The fixed axle of a robot arm's elbow holds two bearings and a small pulley, and brings vacuum up its middle. Measured from the underside of the lower link, whose floor is 5 mm thick with a 26 mm bore and a 36.5 mm recess 1.48 deep below, the 12 x 21 x 5 bearings lie at 6 to 11 and 32 to 37, with a spacer between their inner rings. The pulley's hub fills 37 to 47.4 and must not turn, against about 6 N m. A hollow M8 x 0.75 screw on top clamps the stack. Through it hangs a 5 mm stem with an O-ring, down to 36, that turns with the upper link. The hose arrives by a 2.5 mm press-in barb at 3.5, from the shoulder's side, where a 7 mm slot through the floor, out to 23 mm from the axis, makes room for it. A cap closes the underside: six M2.5 screws on a 42 mm circle hold it to the link, and two M2 screws on a 17 mm circle to the axle. A belt pulls the bearings with up to 1,140 N at 14.5; the arm adds 2 N m of bending. 300 a year, clean air.

Everything stacks on one journal, so this is a turned part in 303 stainless, with the 12 mm journal ground last. The bearings' inner rings slide on it and are clamped against a 14.5 mm shoulder at 6 mm.

Below that, a 26 mm foot centres the spindle in the link and a 36 x 1.5 mm rim fills the recess, where the cap clamps it. The foot is also thick enough for the barb's port.

The journal ends at 47.1 mm, 0.3 short of the hub's top, so the screw presses on the stack and not on the spindle. Two flats, 10.4 mm apart, keep the pulley from turning.

From the top, the bore is a thread, a tapered lead-in for the O-ring, a reamed 5 mm seat and a 4.8 mm passage. The weakest section is the 11.5 mm relief groove round that passage, 8 mm below the belt's middle: 1,140 N x 8 mm + 2 N m = 11 N m, which gives about 77 MPa there, or 85 MPa together with the twist of the pulley's 6 N m.

The part in CadQuery (millimetres):

```python
"""Elbow spindle."""

import cadquery as cq

EDGE = 0.3  # broken edge and lead-in of turned pieces
FIT = 0.04  # play of a pilot, off the shaft
CLOSE_FIT = 0.005  # play of a ground journal in a ring that slides on
RELIEF_W, RELIEF_H = 1.3, 0.25  # groove at its shoulder, for the wheel
DRILL_POINT = 0.3  # length of a 118 degree point, in drill diameters
ELBOW_BEARING = (12, 21, 5, 14.9)
SEAL_LEAD_W, SEAL_LEAD_L = 0.35, 0.9  # lead-in that an O-ring slides over
INNER_Z = 417
SPINDLE_SCREWS = [(0, 17 / 2), (0, -17 / 2)]
INNER_PULLEY_Z = 423
SPINDLE_FOOT_D = 26
SPINDLE_RIM_D = 36
SPINDLE_RIM_T = 1.5
ELBOW_PORT_Z = 420.5
RING_SHOULDER_D = 14.5
ELBOW_SEAT_Z = 454
FIXED_SEAT_Z = 464.4
SPINDLE_FLAT = 5.2
SPINDLE_FLAT_L = FIXED_SEAT_Z - ELBOW_SEAT_Z
PRELOAD_THREAD = 8
PRELOAD_PITCH = 0.75
PRELOAD_L = 4.5
PRELOAD_GAP = 0.3
PRELOAD_CORE, SPINDLE_THREAD_L = PRELOAD_THREAD - PRELOAD_PITCH, PRELOAD_L + 1
SWIVEL_BORE = 5
ELBOW_SWIVEL_Z = 453
NIPPLE_D = 2.5
NIPPLE_IN = 3.5
PASSAGE_D = 1.6


def turned(plane, corners):
    """A half section (r, height) turned about the plane's y axis."""
    return cq.Workplane(plane).polyline(corners).close().revolve(360, (0, 0), (0, 1))


def blind(plane, d, depth):
    """A drilled hole that ends in the drill's point."""
    return turned(plane, [(0, 0), (d / 2, 0), (d / 2, -depth), (0, -depth - DRILL_POINT * d)])


def pilot_d(d):
    return round(d - 0.2, 1)


def ream(plane, d, depth):
    """A blind reamed hole, with room for the reamer's lead and its chips."""
    pilot, end = pilot_d(d), depth + 0.6
    return turned(plane, [(0, 0), (d / 2, 0), (d / 2, -depth), (pilot / 2, -depth), (pilot / 2, -end), (0, -end - DRILL_POINT * pilot)])


def spindle_bore(top, seat, port):
    """From the height top down: the preload screw's thread, a lead-in for the swivel's O-ring, its reamed seat, and the passage to the port."""
    r, core, thread_end, floor = PRELOAD_THREAD / 2, PRELOAD_CORE / 2, top - SPINDLE_THREAD_L, top - SPINDLE_THREAD_L - 1.3
    passage, end = pilot_d(SWIVEL_BORE), port - 0.3
    return turned(cq.Plane.named("XZ"), [
        (0, top), (r + EDGE, top), (r, top - EDGE), (r, thread_end), (core, thread_end), (core, floor),
        (SWIVEL_BORE / 2 + SEAL_LEAD_W, floor), (SWIVEL_BORE / 2, floor - SEAL_LEAD_L), (SWIVEL_BORE / 2, seat - 0.5),
        (passage / 2, seat - 0.5), (passage / 2, end), (0, end - DRILL_POINT * passage),
    ])


z = INNER_Z
foot, shoulder, top = INNER_PULLEY_Z - 0.5 - z, INNER_PULLEY_Z - z, FIXED_SEAT_Z - PRELOAD_GAP - z
rim_r, foot_r, ring_r = SPINDLE_RIM_D / 2, (SPINDLE_FOOT_D - FIT / 2) / 2, RING_SHOULDER_D / 2
journal_r, relief_r = (ELBOW_BEARING[0] - CLOSE_FIT) / 2, ELBOW_BEARING[0] / 2 - RELIEF_H

spindle = turned(cq.Plane.named("XZ"), [
    (0, 0),
    (rim_r - EDGE, 0), (rim_r, EDGE),
    (rim_r, SPINDLE_RIM_T - EDGE), (rim_r - EDGE, SPINDLE_RIM_T),
    (foot_r, SPINDLE_RIM_T),
    (foot_r, foot - EDGE), (foot_r - EDGE, foot),
    (ring_r, foot), (ring_r, shoulder),
    (relief_r, shoulder), (relief_r, shoulder + RELIEF_W), (journal_r, shoulder + RELIEF_W),
    (journal_r, top - EDGE), (journal_r - EDGE, top),
    (0, top),
])
spindle = spindle.cut(spindle_bore(top, ELBOW_SWIVEL_Z - z, ELBOW_PORT_Z - z))

# the flats hold the fixed pulley against turning
flats = (
    cq.Workplane("XY", origin=(0, 0, top))
    .pushPoints([(SPINDLE_FLAT + 2.5, 0), (-SPINDLE_FLAT - 2.5, 0)])
    .rect(5, 12)
    .extrude(-SPINDLE_FLAT_L)
)
screws = cq.Workplane("XY").pushPoints(SPINDLE_SCREWS).circle(1).extrude(foot)
spindle = spindle.cut(flats).cut(screws)

nipple_port = cq.Plane(origin=(-SPINDLE_FOOT_D / 2, 0, ELBOW_PORT_Z - z), xDir=(0, 1, 0), normal=(0, 0, 1))
spindle = spindle.cut(ream(nipple_port, NIPPLE_D, NIPPLE_IN + 0.5)).cut(blind(nipple_port, PASSAGE_D, SPINDLE_FOOT_D / 2))

result = spindle
```
